This is the intermediate member of a three-member ball slide that carries a rack server. Datum: its rear end, mid-height, and the fixed rail's back; x forward, y up, z towards the server.

- Balls of 2.5 mm run at y ±17.7 and ±12.4, z 6.
- The fixed rail's web ends at z 1.21. A plate on it, 9 mm wide with its top at z 2.73, passes beneath.
- 3 mm rivets: x 4.5 and 11.5, y 0; lock lever pivot at (53.5, −3). 2 mm rivet: (100.3, 3).
- The lever's 5 mm toe swings through the web around (35, −4.4).
- 3 mm studs, flush below: x 4 and 636.5 at y ±9.9; x 643.5 and 655.5 at y 9.9.
- A ball retainer, pushed in from the rear, must later stop at x 125.
- A 14 mm wide latch swings into the mouth and rests on the web at x 663. The post is at x 678.

Bending is 82 N·m at x 277; 1.5 times that must not yield. Dry room, 120,000 a year.

Two ball rows only 5.3 mm apart have to run on one member, so I fold the flange back on itself and form a raceway on each face. The folded flanges also put metal far from the middle: the section modulus is about 600 mm³, so 82 N·m gives 137 MPa and the overload 205. That calls for DC01 in the C390 temper, 1.21 mm thick, which yields at 310 MPa or more.

The section is constant over 664 mm, so it is pierced and roll formed, then zinc plated. The web's middle is raised 1 mm to z 2.95, which clears the passing plate by 0.22 mm. The 8.5 mm hole for the lever's toe cuts the slope of this rib and is drilled after rolling.

Two lugs, 0.6 mm high, stop the retainer. They are half sheared from the web only once it is in, as they would bar its way. The mouth has a 17 mm wide notch for the latch, with a tongue in its middle as the latch's rest.

CAD program (FreeCAD, mm):

```python
"""Middle rail. Here x = 0 is the post, so the rail's rear end lies at x = -678."""

import FreeCAD as App
import Part
from FreeCAD import Vector
from math import copysign, cos, radians, sin

T = 1.21
R = 0.61
RIVET_D = 3
SMALL_D = 2
SLIDE_H = 40.4
BALL = 2.5
RACE_A = 30
BALL_Z = 6
RACE_R = BALL / 2 + 0.02
MIDDLE_Z = 1.95
FLOOR = MIDDLE_Z + T
TUNNEL_Y = 5.5
TUNNEL_RISE = 1
ROOF, RIDGE = MIDDLE_Z + TUNNEL_RISE, FLOOR + TUNNEL_RISE
RACE_HALF = (RACE_R + T + R) * sin(radians(RACE_A))
RACE_RISE = (RACE_R + T + R) * cos(radians(RACE_A))
SHOULDER = RACE_RISE - R - T
OUTER_BALL_Y = SLIDE_H / 2 - T - RACE_R
INNER_BALL_Y = OUTER_BALL_Y - 2 * RACE_RISE
MIDDLE_Y = INNER_BALL_Y + SHOULDER
RACE = [(-RACE_A, R), (2 * RACE_A, RACE_R), (-RACE_A, R)]
MIDDLE = [(90, R), BALL_Z - RACE_HALF - R - FLOOR, *RACE[:2],
          (-180 - 2 * RACE_A, R), *RACE[1:], BALL_Z - RACE_HALF - MIDDLE_Z]
MIDDLE_X = (-678, -14)
INNER_STROKE = 316
INNER_CAGE_X = (-553, -203)
LUG_L, LUG_W, LUG_H = 4, 3, 0.6  # rear stops of the inner retainer
STUD_Y = 9.9
STUD_D = 3
STUD_HEAD = 4.4
MOUTH_X = INNER_CAGE_X[1] + INNER_STROKE / 2
COIL_L = 40
GUIDE_RIVET = (SMALL_D, 3, 1.75, 5.6, 0.7)
COIL_REACH = COIL_L + GUIDE_RIVET[3] / 2
PLATE_L = 16
PLATE_PITCH = 7
PLATE_X = MIDDLE_X[0] + PLATE_L / 2
PLATE_RIVETS = [(PLATE_X + way * PLATE_PITCH / 2, 0) for way in (-1, 1)]
DOG_Y = -3
DOG_L = 21
DOG_TOE = 5
DOG_NOSE = 4
DOG_EYE = 6
DOG_X = MIDDLE_X[0] + 2 * PLATE_L + 0.5 + DOG_L
DOG_ANCHOR = (DOG_X + DOG_NOSE + COIL_REACH, DOG_Y + DOG_EYE)
TOE_HOLE_D = 8.5
TOE_HOLE = (DOG_X - DOG_L + DOG_TOE / 2, DOG_Y - 1.4)
LOCK_X = -346.5
PAWL_SPAN = 26
PAWL_X = (LOCK_X + PAWL_SPAN, LOCK_X - PAWL_SPAN)
PAWL_L = 20
BLOCK_L = 11
BLOCK_X = PAWL_X[1] + PAWL_L + INNER_STROKE + BLOCK_L / 2
BLOCK_STUDS = [(BLOCK_X + x, STUD_Y) for x in (-3.5, 8.5)]
PIVOT_X = -21
PIVOT_Z = -6
LATCH_Y = 7
LATCH_SWING = 30


def beside(point, angle, distance):
    """The point at a distance to the left of a heading."""
    a = radians(angle)
    return point + Vector(0, -distance * sin(a), distance * cos(a))


def trace(legs, side):
    """Draw one side of a sheet along the legs of its middle line."""
    edges = []
    for leg in legs:
        points = [beside(at, heading, side) for at, heading in leg]
        if len(points) == 3:
            edges.append(Part.Arc(*points).toShape())
        else:
            edges.append(Part.LineSegment(*points).toShape())
    return edges


def band(start, heading, steps, t):
    """Section of a bent sheet along its middle line: a step is a length, or (angle, inside radius)."""
    at, legs = start, []
    for step in steps:
        leg = [(at, heading)]
        if isinstance(step, tuple):
            turn, radius = step[0], copysign(step[1] + t / 2, step[0])
            centre = beside(at, heading, radius)
            leg.append((beside(centre, heading + turn / 2, -radius), heading + turn / 2))
            heading += turn
            at = beside(centre, heading, -radius)
        else:
            at = beside(at, heading - 90, step)
        leg.append((at, heading))
        legs.append(leg)
    first, last = [
        Part.LineSegment(beside(point, angle, t / 2), beside(point, angle, -t / 2)).toShape()
        for point, angle in (legs[0][0], legs[-1][-1])
    ]
    edges = [*trace(legs, t / 2), last, *reversed(trace(legs, -t / 2)), first]
    return Part.Face(Part.Wire(edges))


def joggle(rise, angle, t, radius):
    """The steps that offset a sheet by rise."""
    slope = (abs(rise) - (2 * radius + t) * (1 - cos(radians(angle)))) / sin(radians(angle))
    return [(copysign(angle, rise), radius), slope, (-copysign(angle, rise), radius)]


def run(steps, t):
    """How far a joggle advances."""
    (angle, radius), slope, _ = steps
    return (2 * radius + t) * sin(radians(abs(angle))) + slope * cos(radians(angle))


def channel(steps, t, z, span):
    """A symmetric section along x; its middle lies on z."""
    section = band(Vector(span[0], 0, z + t / 2), 0, steps, t)
    half = section.extrude(Vector(span[1] - span[0], 0, 0))
    return half.fuse(half.mirror(Vector(0, 0, 0), Vector(0, 1, 0))).removeSplitter()


def outline(half, radius, height):
    """A prism symmetric about the x axis, from its upper corners."""
    points = [*half, *[(x, -y) for x, y in reversed(half)], half[0]]
    face = Part.Face(Part.makePolygon([Vector(x, y, 0) for x, y in points]))
    prism = face.extrude(Vector(0, 0, height))
    upright = [e for e in prism.Edges if abs(e.tangentAt(e.FirstParameter).z) > 0.9]
    return prism.makeFillet(radius, upright)


def holes(points, d):
    return Part.makeCompound([Part.makeCylinder(d / 2, 20, Vector(x, y, 0)) for x, y in points])


def sink_d(d):
    return 1.3 * d + 0.8


def countersinks(body, points, z, d, head):
    """Rivet holes whose flush heads lie on z, open downwards."""
    for x, y in points:
        at = Vector(x, y, z)
        body = body.cut(Part.makeCylinder((d + 0.1) / 2, 2 * T, at))
        body = body.cut(Part.makeCone(head / 2, 0, head / 2, at))
    return body


def guide_studs(x):
    return [(x, STUD_Y), (x, -STUD_Y)]


def ribbed(half, rise, to, t, radius):
    """Steps of a web whose middle is raised, out to y = to."""
    step = joggle(-rise, 45, t, radius)
    return [half, *step, to - half - run(step, t)]


a = radians(LATCH_SWING)
latch_stop = PIVOT_X + ((ROOF - PIVOT_Z) * cos(a) + T + PIVOT_Z) / sin(a)

rail = channel(ribbed(TUNNEL_Y, TUNNEL_RISE, MIDDLE_Y - R, T, R) + MIDDLE, T, ROOF, MIDDLE_X)
studs = BLOCK_STUDS + guide_studs(MOUTH_X + 3.5) + guide_studs(MIDDLE_X[0] + 4)
rail = countersinks(rail, studs, MIDDLE_Z, STUD_D, STUD_HEAD)
rail = rail.cut(holes(PLATE_RIVETS, RIVET_D + 0.1))
rail = countersinks(rail, [(DOG_X, DOG_Y)], ROOF, RIVET_D, sink_d(RIVET_D))
rail = countersinks(rail, [DOG_ANCHOR], ROOF, SMALL_D, sink_d(SMALL_D))

# room for the front latch, and its stop
window = outline(
    [(5, LATCH_Y + 1.5), (-2.5, LATCH_Y + 1.5), (-2.5, TUNNEL_Y - 1.5), (0, TUNNEL_Y - 2.5)], 0.6, RIDGE
)
rail = rail.cut(window.translated(Vector(latch_stop, 0, 0)))
rail = rail.cut(holes([TOE_HOLE], TOE_HOLE_D))

# lugs, half sheared out of the web
lugs = Part.makeCompound([
    Part.makeBox(LUG_L, LUG_W, LUG_H, Vector(x - LUG_L / 2, y - LUG_W / 2, 0))
    for x, y in guide_studs(INNER_CAGE_X[0] - LUG_L / 2)
])
rail = rail.cut(lugs.translated(Vector(0, 0, MIDDLE_Z))).fuse(lugs.translated(Vector(0, 0, FLOOR)))

result = rail
Part.show(result)
```
